Background: this is the slim middle of a welding robot's forearm, between the roll joint's hub and the wrist's neck. Every gram here loads the shoulder.

Requirements, from the hub's face:

- Hub: 62 mm bore, eight M5 threads on a 113 mm circle, and a 4 mm dowel standing out 4 mm at radius 42. A 4 mm setting pin for the roll joint enters from the front at radius 56.5, in line with the dowel.
- Neck: face at 303 mm, 66 mm bore, six M5 threads on an 88 mm circle, and a 4 mm dowel at radius 43 standing out 4 mm toward the hub, in line with the hub's. Each dowel lies midway between two screws.
- Both ends must be centred, and their angles must agree.
- Screws at both ends are driven from outside the tube.
- Bending up to 300 N m.
- Four leads, up to 6.5 mm thick, twist inside it and need a smooth way at least 50 mm wide.
- Spatter and dust outside; 300 a year.

Low mass with stiffness calls for an aluminium tube. A356 is sand-cast lying round a core, which gives both flanges and the wider middle bore in one piece. The flanges and spigots are then turned.

The middle is 76 mm outside and 63 mm inside. Its stress is 300 N m / 22,700 mm³ = 13 MPa, so the 6.5 mm wall serves stiffness and sound casting. At the ends the bore narrows to 56 mm in smooth curves that don't catch the leads. On square edges at its two mouths the twisting leads would chafe, so both are rounded to a 1 mm radius; the spigots' walls, 3 mm at the hub and 5 mm at the neck, have room for it.

The front screws lie along the tube. On the 88 mm circle an 8.5 mm head clears the 76 mm tube by 44 − 4.25 − 38 = 1.75 mm. At the rear the tube flares into a 125 mm flange, 6 mm thick under the heads.

Spigots 3 mm long do the centring. If the dowels centred too, they would fight the spigots, so each stands in a radial slot 4.02 mm wide with 1 mm of travel and fixes only the angle.

The part in build123d (millimetres):

```python
"""Forearm tube."""

import math
from collections import namedtuple
from build123d import *

def top(z, x=0, y=0):
    return Plane((x, y, z), (1, 0, 0), (0, 0, 1))


def under(z, x=0, y=0):
    return Plane((x, y, z), (1, 0, 0), (0, 0, -1))


def polar(radius, angle, about=(0, 0)):
    return about[0] + radius * math.cos(math.radians(angle)), about[1] + radius * math.sin(math.radians(angle))


def circle_of(pcd, count, start=0):
    return [polar(pcd / 2, start + 360 * k / count) for k in range(count)]


def flipped(points):
    """The same pattern, seen from the other side."""
    return [(u, -v) for u, v in points]


PITCH = {2: 0.4, 3: 0.5, 4: 0.7, 5: 0.8, 6: 1, 8: 1.25, 10: 1.5, 16: 2}
CLEAR = {2: 2.4, 3: 3.4, 4: 4.5, 5: 5.5, 6: 6.6, 8: 9, 10: 11, 16: 18}
CENTRE = ((0, 0),)
LEAD_IN = 0.8
SLIP = 0.04  # a spigot is this much under its bore
PORT_PITCH, PORT_THREAD = 1, 11  # grease ports, for DIN 906 M10 x 1 plugs
Holes = namedtuple("Holes", "kind face d depth at", defaults=[CENTRE])


def eased(points):
    """A chain of (u, v, size) corners as (u, v, radius) steps: a positive size chamfers the corner, a negative one rounds it."""
    steps = []
    for before, p, after in zip([None, *points], points, [*points[1:], None]):
        size = p[2] if len(p) > 2 else 0
        if not size:
            steps.append((p[0], p[1], 0))
            continue
        corner = Vector(*p[:2])
        a, b = (Vector(*before[:2]) - corner).normalized(), (Vector(*after[:2]) - corner).normalized()
        reach = size if size > 0 else -size / math.tan(math.radians(a.get_angle(b)) / 2)
        start, end = corner + a * reach, corner + b * reach
        steps += [(start.X, start.Y, 0), (end.X, end.Y, 0 if size > 0 else math.copysign(size, b.cross(a).Z))]
    return steps  # a positive radius turns left


def closed(points):
    """The steps round a closed outline."""
    return eased([points[-1][:2], *points, points[0][:2]])[1:-1]


def anticlockwise(points):
    area = sum(a[0] * b[1] - b[0] * a[1] for a, b in zip(points, [*points[1:], points[0]]))
    return list(points) if area > 0 else list(points)[::-1]


def outline(points):
    """A sketch inside a closed chain of corners."""
    steps = closed(anticlockwise(points))
    with BuildSketch() as sketch:
        with BuildLine():
            for a, b in zip([steps[-1], *steps], steps):
                if b[2]:
                    RadiusArc(a[:2], b[:2], -b[2])
                elif math.dist(a[:2], b[:2]) > 1e-6:
                    Line(a[:2], b[:2])
        make_face()
    return sketch.sketch.face()


def turned(outside, inside=()):
    """A body about z from its outside and its bore, each a list of (diameter, z, chamfer or -radius) with z rising."""
    inside = inside or [(0, outside[0][1]), (0, outside[-1][1])]
    with BuildPart() as part:
        revolve(Plane.XZ * outline([(p[0] / 2, *p[1:]) for p in (*outside, *inside[::-1])]), Axis.Z)
    return part.part


def put(face, shape, mode=Mode.ADD, at=CENTRE):
    """Adds a feature to the part in hand, or cuts it, at each point of a face."""
    add([face.location * Pos(*p) * shape for p in at], mode=mode)


def cut(*groups):
    """Machines groups of holes into the part in hand."""
    for kind, face, d, depth, at in groups:
        if kind == "spot":
            wall = [(d, 0), (d, depth)]
        elif kind == "tap":
            wall = [(d - PITCH[d], -depth - 2 * PITCH[d]), (d - PITCH[d], -depth), (d, -depth), (d, 0)]
        elif kind == "port":
            wall = [(0, -depth - 0.3 * (d - PORT_PITCH)), (d - PORT_PITCH, -depth), (d - PORT_PITCH, -PORT_THREAD), (d, -PORT_THREAD), (d, 0)]
        elif kind == "bore":
            wall = [(d, -depth), (d, -LEAD_IN), (d + 2 * LEAD_IN, 0)]
        else:
            wall = [(d, -depth), (d, 0)]
        put(face, turned(wall), Mode.SUBTRACT, at)


HUB_D = 125
HUB_BORE = 62
TUBE_X = 283
TUBE_D = 76
TUBE_BORE = 56
NECK_X = 586
NECK_D = 101
TUBE_L = NECK_X - TUBE_X
NECK_BORE = 64
SPIGOT = 3
TUBE_PCD = 113
TUBE_PATTERN = circle_of(TUBE_PCD, 8, 22.5)
NECK_PATTERN = circle_of(88, 6, 0)
TUBE_DOWEL = (0, 42)
NECK_DOWEL = (0, 43)
DOWEL_TRAVEL = 1  # the tube's spigots centre it, and its dowels only clock it: each stands in a radial slot, this much longer than wide
TUBE_GRIP = 6
TUBE_ROOT = 102
TUBE_RIM = 15
TUBE_CONE, J4_ZERO_AT = [(HUB_D, 4), (TUBE_D, 26, -30)], (0, TUBE_PCD / 2)
TUBE_OUT = [(HUB_BORE - SLIP, -SPIGOT, 0.5), (HUB_BORE - SLIP, 0), (HUB_D, 0, 0.5), (HUB_D, TUBE_GRIP, 1), (TUBE_ROOT, TUBE_GRIP, -0.8), (TUBE_ROOT, 14.3), TUBE_CONE[1],
            (TUBE_D, TUBE_L - TUBE_RIM, -1), (NECK_D, TUBE_L - TUBE_RIM, 1), (NECK_D, TUBE_L, 0.5), (NECK_BORE + 2 - SLIP, TUBE_L), (NECK_BORE + 2 - SLIP, TUBE_L + SPIGOT, 0.5)]
TUBE_IN = [(TUBE_BORE, -SPIGOT, -1), (TUBE_BORE, 20, -20), (TUBE_D - 13, 45, -20), (TUBE_D - 13, TUBE_L - 35, -20), (TUBE_BORE, TUBE_L - 18, -20), (TUBE_BORE, TUBE_L + SPIGOT, -1)]  # both mouths are rounded, so that the twisting leads don't chafe
TUBE_HOLES = [
    Holes("drill", under(0), CLEAR[5], TUBE_GRIP, flipped([*TUBE_PATTERN, J4_ZERO_AT])),
    Holes("drill", top(TUBE_L), CLEAR[5], TUBE_RIM, NECK_PATTERN),
]
TUBE_SLOTS, TUBE_SLOT_W, TUBE_SLOT_DEPTH = [under(0, *TUBE_DOWEL), top(TUBE_L, *NECK_DOWEL)], 4.02, 5

with BuildPart() as part:
    add(turned(TUBE_OUT, TUBE_IN))
    cut(*TUBE_HOLES)
    with BuildSketch(*TUBE_SLOTS):
        SlotCenterToCenter(DOWEL_TRAVEL, TUBE_SLOT_W, rotation=90)
    extrude(amount=-TUBE_SLOT_DEPTH, mode=Mode.SUBTRACT)

result = part.part
```
